Design the pin that anchors a grapple's jaw cylinder to the frame. Datum: the middle of the cylinder's eye.

- The eye is 110 mm wide with a 60 mm bushed bore. It swings on the pin and has its own grease nipple.
- Fixed bosses with 60 mm bores hold the pin from 57 to 122 mm on each side.
- One M12 bolt can pass across a boss, 102 mm from the middle. The pin must neither turn nor creep out.
- Force from the cylinder: up to 146 kN.
- A depot mechanic must be able to push the pin out from either side.
- With the jaw open, its side plates stand across the pin's way out, 187 mm from the middle on one jaw and 245 mm on the other. With the jaw shut they are clear. A 20 mm hose runs past each end of the pin, 10 mm off.
- Mud and water reach both ends.
- 300 pins a year.

At 146 kN the pin is a short beam with a wearing middle. I turn it from quenched and tempered 42CrMo4 bar, harden the surface where the eye runs, and grind it.

Its diameter is 59.85 mm, 0.15 mm under the bores. It is 250 mm long, so each end stands 3 mm outside its boss, and a 3 mm chamfer helps it in. There is no head, so it can go in or out from either side once the jaw is shut and propped, the cylinder slung, the oil pressure let off and the hose at that end eased aside or taken off.

If the bosses carried at mid-length, bending would be 73 kN × 62 mm / 21,000 mm³ = 215 MPa. The pressure in the eye is 146 kN / (60 × 110 mm²) = 22 MPa.

One 13.5 mm cross hole at 102 mm takes the M12 bolt, which stops turning and creeping together. It lies near the pin's end, where bending is small. The eye brings its own grease, so the pin needs no grease drillings. That grease does not reach the bosses, where water can rust the pin fast: coat both ends with water-resistant anti-seize paste each time the pin is fitted.

CAD program (build123d, mm):

```python
"""Base pin."""

from build123d import *

LEAD_IN = 1
PIN_NOSE = 3
PIN_PLAY = 0.15
CHEEK_T = 25
GREASE_D = 9
GREASE_CROSS = 5
GREASE_PAST = 3
NIPPLE_TAP = 8
NIPPLE_POCKET = 22
CYLINDER_PIN_D = 60
EYE_W = 110
LUG_Y = EYE_W / 2 + 2
LUG_BOSS = (100, 40, 84, CHEEK_T)
BASE_PIN_END = LUG_Y + CHEEK_T + LUG_BOSS[1] + PIN_NOSE
LUG_BOLT_Y = LUG_Y + CHEEK_T + LUG_BOSS[1] / 2
CLEARANCE = {3: 3.4, 4: 4.5, 8: 9, 10: 11, 12: 13.5, 16: 17.5, 20: 22}
UP = (Align.CENTER, Align.CENTER, Align.MIN)


def half_section(*points):
    """The half section (radius, z) of a round piece."""
    with BuildSketch(Plane.XZ) as sketch:
        Polygon(*points, align=None)
    return sketch.sketch


def rim_line(d, z0, z1, edge):
    """An outside diameter with both edges chamfered, from z0 up to z1."""
    r = d / 2
    return [(r - edge, z0), (r, z0 + edge), (r, z1 - edge), (r - edge, z1)]


def across(z):
    """The plane whose normal is the axis of a cross bolt at z."""
    return Plane.YZ.shift_origin((0, 0, z))


def pin_line(d, z0, z1, head=None):
    """A pin's outside from z0 up to z1, where its head is, if it has one."""
    line = rim_line(d - PIN_PLAY, z0, z1, PIN_NOSE)
    if head:
        r, under = head[0] / 2, z1 - head[1]
        line[2:] = [(line[1][0], under), (r, under), (r, z1 - LEAD_IN), (r - LEAD_IN, z1)]
    return line


BASE_PIN_LINE = pin_line(CYLINDER_PIN_D, -BASE_PIN_END, BASE_PIN_END)
line = BASE_PIN_LINE
bolt = 12
bolt_z = -LUG_BOLT_Y
grease = ()

with BuildPart() as part:
    revolve(half_section((0, line[0][1]), *line, (0, line[-1][1])), Axis.Z)
    with Locations(across(bolt_z)):
        Hole(CLEARANCE[bolt] / 2)
    for end, way, off, pocket, deep in grease:
        with Locations(Plane((0, off, end), z_dir=(0, 0, -way))):
            Hole(GREASE_D / 2, deep)
            Hole(5, pocket + NIPPLE_TAP)  # M10x1
            if pocket:
                Hole(NIPPLE_POCKET / 2, pocket)
        with Locations(Plane((0, off, end + way * (deep - GREASE_PAST)), z_dir=(0, 1, 0))):
            Cylinder(GREASE_CROSS / 2, line[1][0], align=UP, mode=Mode.SUBTRACT)

result = part.part
```
